- In a probe holder, join the pins of two coaxial jacks to one exchangeable needle, for currents up to 1 A.
- Datum: the rear jack's axis, and the roof of the housing's cavity.
- Jack pins: 0.5 mm across, at 0 and 6.5 mm, ending 3.3 mm below the roof. They are soldered from below.
- Needle: 0.508 mm wire, entering from the front, 2.7 mm below the roof. It must be changed with a key through a hole in the roof at 9.6 mm, without being bent.
- Room: at most 2.8 mm wide, from 0.7 to 3.6 mm below the roof, and from −1.4 to 11.2 mm along. Insulation surrounds it except below.
- Number: 500 a year.

One brass bar, 12.2 × 2.6 × 2.8 mm with round ends, joins everything. C360 drills and taps well at this size, and gold over nickel keeps the needle's contact resistance steady.

Each jack pin passes a 0.65 mm hole into a 1.2 mm solder cup in the underside. The needle's 0.55 mm bore is 3.3 mm deep and stops 0.5 mm short of the front cup, so solder cannot run into it.

An M1.6 dog-point set screw clamps the needle from above. Its hole is blind: the flat floor, 0.6 mm thick, lies just 0.075 mm above the bottom of the needle's bore. The needle is thus backed directly under the screw. A through hole would leave it unsupported there, and the dog point would bend it.

CAD program (build123d, mm):

```python
"""Contact block. x points to the front and z up; the rear jack's axis is at x = 4.3, the cavity's roof at z = 1.5."""

from typing import NamedTuple
from build123d import *

M1_6, M2_5, M3 = 1.6, 2.5, 3
PITCH = {M1_6: 0.35, M2_5: 0.45, M3: 0.5}
JACK_XS = (4.3, 10.8)
PROBE_Z = -1.2
CONTACT_W, CONTACT_LOW, CONTACT_TOP = 2.6, -2, 0.8  # joins both jack pins and clamps the needle
CONTACT_HOLE, SOLDER_CUP_D, SOLDER_CUP_H = 0.65, 1.2, 0.6  # soldered from below, apart from the needle's bore
PROBE_SCREW_X = 13.9
NEEDLE_X = 11.9
NEEDLE_BORE = 0.55
ANVIL_DEPTH = 2.2


class Holes(NamedTuple):
    """Like holes in one face."""
    face: Plane
    at: list
    d: float
    depth: float
    thread: float = 0  # tapped so deep
    ream: bool = False
    flat: bool = False  # a counterbore


def top(z):
    return Plane.XY.offset(z)


def under(z):
    return Plane((0, 0, z), (1, 0, 0), (0, 0, -1))


def front(x):
    return Plane.YZ.offset(x)


JACKS = [(x, 0) for x in JACK_XS]
CONTACT_END, CONTACT_H = PROBE_SCREW_X + CONTACT_W / 2, CONTACT_TOP - CONTACT_LOW
CONTACT_HOLES = [Holes(top(CONTACT_TOP), JACKS, CONTACT_HOLE, CONTACT_H),
                 Holes(under(CONTACT_LOW), JACKS, SOLDER_CUP_D, SOLDER_CUP_H, flat=True),
                 Holes(top(CONTACT_TOP), [(PROBE_SCREW_X, 0)], M1_6, ANVIL_DEPTH, ANVIL_DEPTH - 1.5 * PITCH[M1_6], flat=True),
                 Holes(front(CONTACT_END), [(0, PROBE_Z)], NEEDLE_BORE, CONTACT_END - NEEDLE_X)]
DOWN = (Align.CENTER, Align.CENTER, Align.MAX)
FROM_LEFT = (Align.MIN, Align.CENTER)


def drill(holes):
    for h in holes:
        with Locations(h.face), Locations(*h.at):
            Cylinder((h.d - PITCH[h.d] if h.thread else h.d) / 2, h.depth, align=DOWN, mode=Mode.SUBTRACT)
            if h.thread:
                Cylinder(h.d / 2, h.thread, align=DOWN, mode=Mode.SUBTRACT)


def holder_plan(width, end=None):
    """An outline round the rear jack's axis, to a square end or else round the needle's screw."""
    with BuildSketch(mode=Mode.PRIVATE) as outline:
        with Locations(JACKS[0]):
            Circle(width / 2)
            Rectangle((end or PROBE_SCREW_X) - JACK_XS[0], width, align=FROM_LEFT)
        if not end:
            with Locations((PROBE_SCREW_X, 0)):
                Circle(width / 2)
    return outline.sketch.face()


with BuildPart() as contact:
    extrude(top(CONTACT_LOW) * holder_plan(CONTACT_W), CONTACT_H)
    drill(CONTACT_HOLES)

result = contact.part
```
